- Links the front and rear cranks of a mower's deck lift, so that the deck rises level.
- Ends: two bought female ball ends, M8 right-hand, threaded 16 mm deep. Each is 36 mm from ball centre to the end of its shank.
- Ball centres: 308 mm apart, adjustable by a few millimetres at assembly and then locked.
- Load: normally about 300 N of pull. If one rear corner of the deck jams, both lift actuators act through this one link with 3 kN, pull or push.
- Wet, dirty surroundings.
- Yearly need: 800.

Push, not pull, sets the thickness. A plain M8 threaded rod has a core of about 6.5 mm and would buckle at π² × 210,000 × 86 / 308² = 1.9 kN, below the 3 kN that a jammed corner can give. The rod is therefore 11.1 mm bright bar, which buckles only near 16 kN.

Each end is turned down and threaded M8 over 22 mm. The thread carries 3,000 / 36.6 = 82 MPa. Twelve millimetres go into the ball end, and the other ten leave room for a thin lock nut and some adjustment. The rod is 260 mm long, which puts the balls 308 mm apart.

Both threads are right-hand, so the length is set by turning a ball end before it is bolted on. Free-cutting steel threads cleanly, and zinc plating protects it.

CAD program (build123d, mm):

```python
"""Tie rod."""

import math
from functools import cache
from build123d import *

LEVER_X = -321
CRANK_X = -13
TIE_D = 11.112
ROD_END_L = 36
TIE_IN = 12
TIE_THREAD = 22


def profile(*corners):
    """A face through corners (u, v), or (u, v, radius) where the corner is rounded."""
    points, ends = [Vector(c[0], c[1]) for c in corners], []
    for k, p in enumerate(points):
        r = corners[k][2] if len(corners[k]) > 2 else 0
        back, on = (points[k - 1] - p).normalized(), (points[(k + 1) % len(points)] - p).normalized()
        half = math.radians(back.get_angle(on)) / 2
        ends.append((p + back * (r / math.tan(half)), p + (back + on).normalized() * (r / math.sin(half) - r), p + on * (r / math.tan(half))) if r else (p, None, p))
    edges = []
    for k, (a, middle, b) in enumerate(ends):
        if (a - ends[k - 1][2]).length > 1e-6:
            edges.append(Edge.make_line(ends[k - 1][2], a))
        if middle is not None:
            edges.append(Edge.make_three_point_arc(a, middle, b))
    return Face(Wire(edges))


def turned(*corners):
    """A solid of revolution about z through corners (r, z)."""
    return Solid.revolve(Plane.XZ * profile(*corners), 360, Axis.Z)


TIE_L = CRANK_X - LEVER_X - 2 * (ROD_END_L - TIE_IN)


@cache
def make_tie_rod():
    end = TIE_L / 2
    half = [(TIE_D / 2, end - TIE_THREAD), (4, end - TIE_THREAD), (4, end - 0.8), (3.2, end), (0, end)]  # M8 on both ends
    with BuildPart() as tie:
        add(turned(*half, *[(r, -z) for r, z in half[::-1]]))
    return tie.part


result = make_tie_rod()
```
